- A sliding stop that lets a robot's rotary axis pass half a turn each way before it is caught.
- Datum: centre of the track's floor, 313 mm from the rotary axis; x points to that axis.
- Track: 82 mm wide in x, 296 long, 56 deep under a lid, greased. Its inner wall is only 26 mm high over the middle 260 mm.
- Pusher: a 25 mm thick dog on the rotating part, 30 to 55 mm above the floor. Its tip reaches x = 23.
- Plastic buffers, 48 mm across, centred at x = 8 and 28 mm up, stand on both end walls with their faces at ±88 mm. Free travel must be 68 mm each way.
- Load: 44 kN from the drive; up to 320 kN in a crash, after which the finger may be replaced.
- 400 a year.

Dog and buffer do not push on one line: the dog bears nearer the axis, so the finger tends to cock in its track. I give it a T shape. The back, 80 mm long and 16 thick, runs along the outer wall and passes the buffer with about 9 mm to spare. Play across the track is 0.6 mm.

The nose is 40 mm wide, which leaves the 68 mm of travel. It reaches x = 53, so it overlaps the dog's tip by 30 mm. Beyond the track it is cut away to 30 mm above the floor and clears the low wall by 4 mm. The inner corners have an 8.5 mm radius, which ends just where the buffer's face begins.

In a crash some 20 x 25 mm of contact carries 320 kN, or 640 MPa. That calls for heat-treated 42CrMo4. The blank is flame cut from plate and milled all round, 55 mm high.

The part in CadQuery (millimetres):

```python
"""Stop finger. The dog drags it along its greased track until it meets a buffer, so that A1 passes half a turn each way. Its long back runs past the buffer and keeps it from cocking.
It stays where the dog last left it. A hit at full speed is a crash, after which buffer, finger, dog and the dog's screws are renewed."""

import cadquery as cq

A1_FLANGE = 35
TOWER_TOP = 256
TRACK = (82, 296)
TRACK_X = -313
TRACK_DEPTH = 56
TRACK_PLAY = 0.6
FINGER_LENGTH, FINGER_BACK, FINGER_NOSE, FINGER_REACH = 80, 16, 40, 260
DOG_THICK = 25
A1_SEAT = 290

FINGER_HEIGHT = TRACK_DEPTH - 1
FINGER_STEP = A1_SEAT - A1_FLANGE - DOG_THICK - TOWER_TOP + TRACK_DEPTH

half, tip = (TRACK[0] - TRACK_PLAY) / 2, -TRACK_X - FINGER_REACH
side = [
    (-half, FINGER_LENGTH / 2),
    (FINGER_BACK - half, FINGER_LENGTH / 2),
    (FINGER_BACK - half, FINGER_NOSE / 2),
    (tip, FINGER_NOSE / 2),
]

finger = (
    cq.Workplane("XY")
    .polyline(side + [(x, -y) for x, y in side[::-1]])
    .close()
    .extrude(FINGER_HEIGHT)
    .edges("|Z except (>Y or <Y or >X)")
    .fillet(8.5)
    .edges("|Z and (>Y or <Y or >X)")
    .fillet(3)
)

# the nose passes over the track's low inner wall
step = (
    cq.Workplane("XY", origin=(half, 0, 0))
    .box(TRACK[0], FINGER_LENGTH, 2 * FINGER_STEP, centered=(False, True, True))
)

result = finger.cut(step)
```
